- Carries one track roller of a lifting carriage, and beside it a pad that takes side thrust.
- Datum: the outer face of the carriage's 20 mm steel cheek, which has a 45.3 mm bore for the axle.
- Roller: bore 45 mm, outside 85 mm, width 32 mm. Its track begins 26 mm from the datum.
- Load: 18 kN radially in the middle of the roller.
- The guide's web is 66 mm from the datum. The pad should run 0.5 mm off it, but the welded mast varies by a millimetre or two.
- Pad: acetal, head 32 mm across and 5 mm thick, stem 20 mm across and 12 mm long. Shims of 28 mm outside diameter and 1 mm thickness are available.
- The roller must come off for replacement; the axle may stay for good.
- Quantity: 1,200 a year.

A permanent axle can be welded, so the steel is S355 and the part is turned from bar. Its 45 mm spigot ends 2 mm short of the cheek's far side and leaves a recess for the seam.

A 56 mm collar, 26 mm long, sets the roller at the start of its track. The load then acts 42 mm from the cheek: 18,000 × 42 = 756 N m. On the 45 mm spigot, with a modulus of 8,950 mm³, this gives 84 MPa, before the collar's support is counted.

The seam in the recess is only 2 mm thick. Alone, as a ring of 45 mm with a modulus of 3,180 mm³, it would take this moment at 238 MPa, too much for a load that returns with every lift. So the collar must also be welded to the cheek's outer face, all round, with an 8 mm fillet. Its throat of 5.6 mm on 56 mm has a modulus of 13,800 mm³, and carries the moment at 55 MPa by itself.

The journal is 45.01 mm for a light press fit. A groove for a standard circlip, right behind the roller, holds it and lets it come off.

The end face has a 33 mm recess, 4 mm deep, and a 20 mm bore for the pad's stem. With two shims the pad stands 65.5 mm from the cheek, 0.5 mm off the web. Taking shims out or adding up to two more corrects the mast's error both ways.

The model, in FreeCAD:

```python
"""Stub axle."""

import FreeCAD as App
import Part
from FreeCAD import Vector

BEARING_PRESS = 0.01
SPINE_T = 20
STUB_SPIGOT = 45
STUB_COLLAR = 56
STUB_JOURNAL = 45
STUB_SEAT = 26
STUB_L = 62.5
TRACK_ROLLER_W = 32
PAD_D = 32
PAD_STEM = 20
PAD_STEM_L = 12
PAD_RECESS = 4


def bore(d, depth, top):
    """A flat-ended hole about z, going down from the height top."""
    return Part.makeCylinder(d / 2, depth, Vector(0, 0, top - depth))


def turn(profile):
    """A solid of revolution about z through (diameter, z)."""
    points = [Vector(d / 2, 0, z) for d, z in profile]
    face = Part.Face(Part.makePolygon(points + points[:1]))
    return face.revolve(Vector(0, 0, 0), Vector(0, 0, 1), 360)


def groove(d, rim, ends):
    """A groove about z to diameter d, from the diameter rim."""
    return turn([(d, ends[0]), (rim, ends[0]), (rim, ends[1]), (d, ends[1])])


STUB_CLIP = STUB_SEAT + TRACK_ROLLER_W
STUB_GROOVE = (42.5, STUB_COLLAR - 8, (STUB_CLIP, STUB_CLIP + 1.85))  # DIN 471
STUB_TAIL = [(STUB_SPIGOT - 2, 2 - SPINE_T), (STUB_SPIGOT, 3 - SPINE_T), (STUB_SPIGOT, 0), (STUB_COLLAR, 0)]
STUB_NOSE = [(STUB_JOURNAL - 1, STUB_L), (STUB_JOURNAL + BEARING_PRESS, STUB_L - 0.5), (STUB_JOURNAL + BEARING_PRESS, STUB_SEAT), (STUB_COLLAR - 2, STUB_SEAT), (STUB_COLLAR, STUB_SEAT - 1)]
STUB_SOCKET = PAD_RECESS + PAD_STEM_L + 1

stub = turn([(0, STUB_TAIL[0][1]), *STUB_TAIL, *STUB_NOSE[::-1], (0, STUB_L)])
stub = stub.cut(groove(*STUB_GROOVE))
stub = stub.cut(bore(PAD_D + 1, PAD_RECESS, STUB_L))
stub = stub.cut(bore(PAD_STEM, STUB_SOCKET, STUB_L))

result = stub
Part.show(result)
```
